When the hand lets go of a hair straightener, its upper arm must swing open by 12°, which takes at least 0.15 N·m at rest against the arm's weight; closed, the moment may not exceed 0.7 N·m. The spring for this sits round the pivot, on a bush of 8.9 mm, between cheeks 5.7 mm either side of the hinge's middle and inside a cradle of 7.1 mm radius. Each arm has a seat 9.4 mm ahead of the pivot, 2.8 to 6.2 mm off the middle, on opposite sides; each seat's face lies in a plane 6.5 mm from the pivot's axis, and the two planes spread forwards at 52° when open and 40° when closed. It works daily in dry air, and 300,000 are made a year.

Coiled spring steel fits the narrow ring between bush and cradle: 1.8 mm wire on a mean diameter of 11.2 mm leaves about 0.25 mm all round the bush and 0.6 mm to the cradle.

Both legs point forward, 52° apart, which makes the coil 4.5 turns less 52°, or 4.36 turns. Counting the legs as a quarter turn, the rate is 206,000 x 1.8⁴ / (64 x 11.2 x 4.6) = 656 N·mm per radian. Wound 30° beyond its free shape at rest, the spring gives 0.34 N·m; closed, at 42°, it gives 0.48 N·m. Bending stress is then about 840 MPa, or 955 MPa at the inside of the curve, roughly half the strength of good spring wire.

The program draws the spring as it sits at rest, already wound up by these 30°. It must be made with its legs 82° apart, as 4.27 turns on a mean diameter of 11.4 mm; made as drawn, it would give no moment at rest and only 0.14 N·m closed.

A pitch of 2 mm keeps 0.2 mm between turns, so they don't rub as the coil winds up. The coil is 10.5 mm long and fits between the cheeks. Straight legs of 13 mm reach just past the middle of their seats.

The part in CadQuery (millimetres):

```python
"""Spring, as it sits at rest with the arms open; free, its legs stand 82° apart.

The origin is the hinge's middle and Z the pivot's axis; the lower arm's leg points to -Y.
"""

import cadquery as cq

OPEN = 12
SPRING_WIRE = 1.8
SPRING_R = 5.6
SPRING_PITCH = 2
SPRING_LEG = 13
SPRING_SPLAY = 20
SPRING_WIND = 4.5 * 360 - 2 * SPRING_SPLAY - OPEN

height = SPRING_PITCH * SPRING_WIND / 360
coil = cq.Wire.makeHelix(
    SPRING_PITCH, height, SPRING_R, center=cq.Vector(0, 0, -height / 2)
).Edges()[0]
start, end = coil.startPoint(), coil.endPoint()
first, last = (
    cq.Vector(t.x, t.y, 0).normalized() * SPRING_LEG
    for t in (coil.tangentAt(0), coil.tangentAt(1))
)
spring_path = cq.Wire.assembleEdges(
    [
        cq.Edge.makeLine(start - first, start),
        coil,
        cq.Edge.makeLine(end, end + last),
    ]
)

result = (
    cq.Workplane(cq.Plane(origin=start - first, normal=first))
    .circle(SPRING_WIRE / 2)
    .sweep(spring_path, transition="transformed")
)
```
